The lower half of a table leg's folding brace turns on 6 mm rivets at the knee and, 176.2 mm away, on the leg. At the knee it runs against the upper link, and at the leg against the leg's tube, whose surface is 8 mm outside the upper link's face; a 1.5 mm washer lies at each pivot. When open, the knee must stop 2.2° past straight, against a 12 mm wide lug on the upper link, 38 mm from the knee and with its underside 4 mm above that link's centre line. It must also click into a 7 mm hole in the upper link, 65 mm from the knee, and into an 8 mm one when folded. Folded, it passes a rivet head 1.7 mm high on the upper link's face, 144.3 mm from the knee. It carries 172 N end to end. 40,000 of this hand are made a year.

A 20 x 3 mm strip of S235 is ample for 172 N: over 176 mm it buckles sideways at about 3 kN. At this volume it is blanked, then formed in a second stroke and powder coated.

A straight strip would run 1.5 mm from the upper link and hit the 1.7 mm rivet head. So the link steps outward by 2 mm, starting 82 mm from the knee, and clears the head by 1.8 mm. The step also fills the 8 mm between the neighbours: two washers, 3 mm of strip and 2 mm of step.

A notch in the upper edge takes the lug. It is 18 mm wide, for 3 mm of room each side, and its floor is tilted by 2.2° to meet the lug squarely. It is cut 0.15 mm deeper to allow for powder.

The click is a pressed pip, 2.6 mm high. That is 1.1 mm more than the washer's gap, so the strip springs aside by that much before the pip drops into its hole.

The part in CadQuery (millimetres):

```python
"""Link."""

from math import acos, asin, atan2, cos, degrees, hypot, radians, sin, tan
import cadquery as cq

COATS = 0.15  # two coats of powder lie between faces that bear on each other
STRIP_W = 20
STRIP_T = 3
PIVOT_HOLE = 6.4
NYLON_T = 1.5
BRACE_INSET, BRACE_DROP = 210, 242  # the brace's end pivots, from the hinge
PAST_CENTRE = 3  # of the open knee, so that a load presses the lug into its notch
LUG_AT = 38
NOTCH_W = 18
NOTCH_DEPTH = 6
JOGGLE_L, LINK_STEP_AT, LINK_STEP = 8, 82, 2  # the link steps outward, which lets the rivets' heads pass it and the upright
PIP_AT, DIMPLE_R = 65, 3  # the link springs aside, and its pip clicks into a hole of the yoke, open and folded
PIP_H = NYLON_T + 1.1
BRACE_SPAN = hypot(BRACE_INSET, BRACE_DROP)
UPPER_L = round((BRACE_SPAN - BRACE_DROP + BRACE_INSET) / 2 + 0.1, 1)  # just long enough to fold flat
YOKE_ANGLE = degrees(atan2(BRACE_DROP, BRACE_INSET) + asin(PAST_CENTRE / UPPER_L))
KNEE_X = -BRACE_INSET + UPPER_L * cos(radians(YOKE_ANGLE))
KNEE_Z = -UPPER_L * sin(radians(YOKE_ANGLE))
LOWER_L = hypot(KNEE_X, BRACE_DROP + KNEE_Z)
LINK_ANGLE = degrees(atan2(BRACE_DROP + KNEE_Z, -KNEE_X))
KINK = YOKE_ANGLE - LINK_ANGLE


def joggled(t, at, step, size):
    """A plate about z = 0 that reaches past its piece all round, and steps up at x = at."""
    slope = atan2(step, JOGGLE_L)
    bend_r = 2 * t
    inner, outer = bend_r - t / 2, bend_r + t / 2
    setback = bend_r * tan(slope / 2)
    x1, z1 = at - setback, bend_r  # centres of the two bends
    x2, z2 = at + JOGGLE_L + setback, step - bend_r
    return (
        cq.Workplane("XZ", origin=(0, size, 0))
        .moveTo(-size, -t / 2)
        .lineTo(x1, -t / 2)
        .tangentArcPoint((x1 + outer * sin(slope), z1 - outer * cos(slope)), relative=False)
        .lineTo(x2 - inner * sin(slope), z2 + inner * cos(slope))
        .tangentArcPoint((x2, step - t / 2), relative=False)
        .lineTo(2 * size, step - t / 2)
        .lineTo(2 * size, step + t / 2)
        .lineTo(x2, step + t / 2)
        .tangentArcPoint((x2 - outer * sin(slope), z2 + outer * cos(slope)), relative=False)
        .lineTo(x1 + inner * sin(slope), z1 - inner * cos(slope))
        .tangentArcPoint((x1, t / 2), relative=False)
        .lineTo(-size, t / 2)
        .close()
        .extrude(2 * size)
    )


def link_blank(height):
    """The origin is on the knee; the yoke's lug stops on the floor of the notch."""
    notch = (
        cq.Workplane()
        .box(NOTCH_W, 2 * (NOTCH_DEPTH + COATS), 2 * height)
        .translate((LUG_AT, STRIP_W / 2, 0))
        .rotate((0, 0, 0), (0, 0, 1), -KINK)  # square to the lug, past centre
    )
    return (
        cq.Workplane(origin=(LOWER_L / 2, 0, -height / 2))
        .slot2D(LOWER_L + STRIP_W, STRIP_W)
        .extrude(height)
        .cut(notch)
        .edges("|Z")
        .edges(cq.selectors.BoxSelector((LUG_AT - NOTCH_W, 0, -height), (LUG_AT + NOTCH_W, STRIP_W, height)))
        .fillet(STRIP_T / 2)
        .faces(">Z")
        .workplane(origin=(0, 0, 0))
        .pushPoints([(0, 0), (LOWER_L, 0)])
        .hole(PIVOT_HOLE)
    )


def link_form():
    """The link's step toward the upright, and its pip toward the yoke."""
    plate, crown_r = joggled(STRIP_T, LINK_STEP_AT, LINK_STEP, LOWER_L), DIMPLE_R + STRIP_T / 2
    flank = acos(1 - PIP_H / (crown_r + STRIP_T))
    pip_r = (crown_r + STRIP_T) * sin(flank)
    crown_z = crown_r - PIP_H
    inner, outer = crown_r - STRIP_T / 2, crown_r + STRIP_T / 2
    opening = cq.Workplane(origin=(PIP_AT, 0, -STRIP_W / 2)).circle(pip_r).extrude(STRIP_W)
    pip = (
        cq.Workplane("XZ", origin=(PIP_AT, 0, 0))
        .moveTo(0, crown_z - outer)
        .radiusArc((outer * sin(flank), crown_z - outer * cos(flank)), -outer)
        .radiusArc((pip_r, -STRIP_T / 2), STRIP_T / 2)
        .lineTo(pip_r, STRIP_T / 2)
        .radiusArc((inner * sin(flank), crown_z - inner * cos(flank)), -3 * STRIP_T / 2)
        .radiusArc((0, crown_z - inner), inner)
        .close()
        .revolve(360, (0, 0, 0), (0, 1, 0))
    )
    return plate.cut(opening).union(pip)


blank = link_blank(STRIP_W)
form = link_form()

result = form.intersect(blank)
```
